- Closes a tractor's differential on one side and carries one of its bearings, in oil.
- Datum: the ring gear's side face, on which the lid seats; distances run outward.
- Inside the ring gear, the housing has a 116 mm bore. Eight M12 screws arrive through the gear on a 178 mm circle and reach 14 mm past the datum.
- A side gear has its back at 0 and a hub 60 across, 12 long, that turns in the lid. Its thrust washer is 60 × 78 × 2.
- A 46 mm shaft passes through.
- The taper bearing has a 55 mm bore. Its inner ring seats at 67 mm.
- Another gear passes 40.5 mm from the axis, between 20 and 60 mm out.
- Peak loads: 25 kN across the bearing, turning round the lid, and 25 kN of outward thrust from the side gear.
- Oil must get in and out.
- 150 a year.

The passing gear decides the shape. The lid is a 17 mm plate, which leaves 3 mm to that gear. A slim hub of 74 mm then runs under its teeth with 3.5 mm to spare and carries the bearing beyond them.

Sand-cast ductile iron gives plate and hub in one piece, with the toughness that a turning load needs. All working faces are turned in two holdings.

At the hub's foot, 25 kN acts on about 62 mm, or 1.55 kNm. The section of 74 over 47.5 mm sees 47 MPa, before notch and plate bending. An R6 fillet eases the corner. The bearing's seat has a wall of only 3.8 mm, because the shaft and the 55 mm bore leave no more; R1.5 relieves its shoulder.

Eight 13 mm oil holes stand just outside the thrust washer. They cut into the toe of the R6 fillet, so that spot needs a fatigue test.

CAD program (build123d, mm):

```python
"""Differential lid. z runs outward along its axis; the brief's datum, the ring gear's side face, lies at z = 22."""

import math
from build123d import *

CUT, VIA = Mode.SUBTRACT, "via"
FINAL_AT = (-22, 42)
CUP_SEAT = 112
TIGHT = 0.03
DIFF_AT = 23
DIFF_BACK = 45
DIFF_BORE = 116
DIFF_FLANGE = 204
SIDE_WASHER = (60.2, 78, 2)
DIFF_LID_T, DIFF_LID_HUB, DIFF_LID_FILLET, TRUNNION_FILLET = 17, 74, 6, 1.5  # the lid's hub carries its bearing past the other gear, whose teeth clear the fillet by 2
OIL_HOLE = 13
BEARINGS = {  # ISO 355: bore, outside, width, cone width, cup width, grams
    30206: (30, 62, 17.25, 16, 14, 230), 30208: (40, 80, 19.75, 18, 16, 420), 30211: (55, 100, 22.75, 21, 18, 700),
    30212: (60, 110, 23.75, 22, 19, 880), 30308: (40, 90, 25.25, 23, 20, 730)}


def ring(count, radius, z=0, start=0, flip=False):
    return [Rot(0, 0, start + 360 * k / count) * Pos(radius, 0, z) * Rot(180 * flip, 0, 0) for k in range(count)]


def turned(profile, place=Location(), arc=360, mode=Mode.ADD):
    """Revolves (radius, z) points about the z axis of place. A point marked VIA lies on an arc between its neighbours."""
    with BuildSketch(Plane(place * Rot(0, 0, -arc / 2 * (arc < 360)) * Rot(90, 0, 0))) as sketch:
        with BuildLine():
            for a, b, c in zip(profile, [*profile[1:], *profile[:1]], [*profile[2:], *profile[:2]]):
                if VIA in b:
                    ThreePointArc(a, b[:2], c)
                elif VIA not in a and a != b:
                    Line(a, b)
        make_face()
    revolve(sketch.sketch, Axis(place), arc, mode=mode)


def pegs(seats, d, z0, z1, mode=Mode.ADD):
    with Locations(*[seat * Pos(0, 0, (z0 + z1) / 2) for seat in seats]):
        Cylinder(d / 2, abs(z1 - z0), mode=mode)


DIFF_RING = ring(8, 89, start=22.5)
OIL_RING = ring(8, 46.5)
DIFF_SEAT = CUP_SEAT - BEARINGS[30211][2]
SIDE_HUB, TRUNNION_BORE = (60, 12), 47.5
TRUNNION_FOOT, LID_HUB_FOOT = ((BEARINGS[30211][0] + TIGHT) / 2, DIFF_SEAT), (DIFF_LID_HUB / 2, DIFF_LID_T - FINAL_AT[0])


def trunnion(back):
    """From the shoulder of a differential bearing, round the end and in to the seat of the side gear's washer."""
    r, end = TRUNNION_FOOT[0], CUP_SEAT - 2
    return [TRUNNION_FOOT, (r, end - 1), (r - 1, end), (TRUNNION_BORE / 2, end), (TRUNNION_BORE / 2, back + SIDE_HUB[1] - 1), (SIDE_HUB[0] / 2 + 0.04, back + SIDE_HUB[1] - 1), (SIDE_HUB[0] / 2 + 0.04, back)]


def circle_at(part, r, z):
    """The edge that a corner of a turned profile makes."""
    return part.edges().filter_by(GeomType.CIRCLE).filter_by(lambda edge: math.dist((edge.radius, edge.arc_center.Z), (r, z)) < 0.01)


def differential_lid_blank():  # z runs outward
    face, back, outside = -FINAL_AT[0], DIFF_BACK + SIDE_WASHER[2] - DIFF_AT + 0.1, LID_HUB_FOOT[1]
    with BuildPart() as part:
        turned([(DIFF_BORE / 2 - 4, back), (DIFF_BORE / 2 - 4, face - 4), (DIFF_BORE / 2 - 0.05, face - 4), (DIFF_BORE / 2 - 0.05, face), (DIFF_FLANGE / 2, face), (DIFF_FLANGE / 2, outside),
                LID_HUB_FOOT, (DIFF_LID_HUB / 2, DIFF_SEAT), *trunnion(back)])
    return part.part


face = -FINAL_AT[0]
with BuildPart() as part:
    add(differential_lid_blank())
    fillet(circle_at(part, *LID_HUB_FOOT), DIFF_LID_FILLET)
    fillet(circle_at(part, *TRUNNION_FOOT), TRUNNION_FILLET)
    pegs(DIFF_RING, 12, face, face + DIFF_LID_T, CUT)
    pegs(OIL_RING, OIL_HOLE, face, face + DIFF_LID_T + DIFF_LID_FILLET, CUT)

result = part.part
```
